When a small quadcopter hits concrete, the ends of its arms strike first; this part shields one arm's end and the underside of its motor seat. The arm is 3 mm thick. From the motor axis, it is 11.9 mm wide at 4.3 mm outwards, ends in a rounded point at 10.1 mm, and has a 3 mm hole at 6.5 mm. The motor sits on top, so nothing may rise above the arm. Its four M2 x 6 screws, on a 9 mm circle at 45° to the arm, come from below through this part on 5 mm washers 0.3 mm thick, and need 1.4 mm of thread in the motor; the shaft clip needs a 4 mm hole. Until the motor is fitted, the part must hold on by itself. It may lie in a car at 60 °C. Yearly need: 2,000.

The screw length sets the sole: 6 - 3 - 0.3 - 1.2 leaves 1.5 mm of thread, so it is 1.2 mm thick. A wall of 1.4 to 1.7 mm wraps the tip and ends level with the arm's top. Round the tip it stands less than 0.2 mm off the arm, which backs it in a hit.

To stay on before the motor comes, the guard clips. A peg of 2.8 mm stands in the tip hole, and a bead at each end of the wall presses 0.19 mm onto the arm's side. PETG withstands the heat but is too stiff to stretch, so a 0.6 mm slit frees each wall end from the sole as a spring jaw. A round end to the slit spreads the strain.

It is printed sole down, so the jaws bend along their layers and not across them.

CAD program (build123d, mm):

```python
"""Guard."""

from build123d import *

ARM_T = 3.0
SCREW_HOLE = 2.2
MOTOR_CIRCLE = 9.0  # the M2 circle of 1103 to 1204 motors
SHAFT_HOLE = 4.0
TIP_HOLE, TIP_HOLE_AT = 3.0, 6.5
MOTOR_SEAT = [(6.8, -3.9, 2.6), (4.9, 0.3, 5), (6.1, 4.6, 1.7), (0, 12.8, 4)]
GUARD_SOLE, GUARD_RIM, GUARD_HEEL = 1.2, 0.4, (4.8, -5.5, 1.3)
GUARD_WALL, GUARD_EDGE, JAW_X, JAW_END, JAW_R = 1.4, 0.3, 6.1, 3.0, 0.6
GUARD_OUTLINE = [(0, 13.1, 4.2), (JAW_X, 4.9, 1.9), (JAW_X, JAW_END, JAW_R), (JAW_X + GUARD_WALL, JAW_END, JAW_R),
                 (JAW_X + GUARD_WALL, 5.6, 3.3), (0, 15.6, 5.5)]
PEG_D, PEG_H = TIP_HOLE - 0.2, 1.6  # stands in the arm's tip hole
BEAD_D, BEAD_L, BEAD_Y, BEAD_Z, BEAD_H = 1.4, 1.4, 4.3, 2.0, 0.35
JAW_SLIT, JAW_ROOT_Y = 0.6, 8.3  # under the arm
RELIEF_D, RELIEF_X, RELIEF_Y = 2.0, 2.8, 7.7  # the slit's round end


def whole(half):
    """All corners of an outline that is symmetric about the y axis."""
    return half + [(-x, y, r) for x, y, r in reversed(half) if x]


def rounded(corners):
    """The face inside a list of corners, each rounded to its radius."""
    with BuildSketch() as sketch:
        Polygon(*[corner[:2] for corner in corners], align=None)
        for x, y, radius in corners:
            fillet(sketch.vertices().sort_by_distance((x, y, 0))[0], radius)
    return sketch.sketch


def jaw_slits():
    """The gaps between a guard's sole and both ends of its wall."""
    with BuildSketch() as sketch:
        offset(add(rounded(whole(GUARD_OUTLINE))), JAW_SLIT)
        split(bisect_by=Plane.XZ.offset(-JAW_ROOT_Y))
        with Locations((RELIEF_X, RELIEF_Y), (-RELIEF_X, RELIEF_Y)):
            Circle(RELIEF_D / 2)
    return sketch.sketch


with BuildPart() as guard:
    with BuildSketch(Plane.XY.offset(-GUARD_SOLE)):
        add(rounded(whole(GUARD_OUTLINE)))
    extrude(amount=GUARD_SOLE + ARM_T)
    chamfer(guard.edges().group_by(Axis.Z)[-1], GUARD_EDGE)
    with BuildSketch():
        offset(add(rounded(whole([GUARD_HEEL, *MOTOR_SEAT]))), GUARD_RIM)
        add(jaw_slits(), mode=Mode.SUBTRACT)
    extrude(amount=-GUARD_SOLE)
    with Locations((0, TIP_HOLE_AT)):
        Cylinder(PEG_D / 2, PEG_H, align=(Align.CENTER, Align.CENTER, Align.MIN))
    chamfer(guard.faces().sort_by_distance((0, TIP_HOLE_AT, PEG_H))[0].edges(), GUARD_EDGE)
    with Locations((0, BEAD_Y, BEAD_Z)):
        with GridLocations(2 * (JAW_X - BEAD_H) + BEAD_D, 0, 2, 1):
            Cylinder(BEAD_D / 2, BEAD_L, rotation=(90, 0, 0))
    Hole(SHAFT_HOLE / 2)
    with PolarLocations(MOTOR_CIRCLE / 2, 4, start_angle=45):
        Hole(SCREW_HOLE / 2)

result = guard.part
```
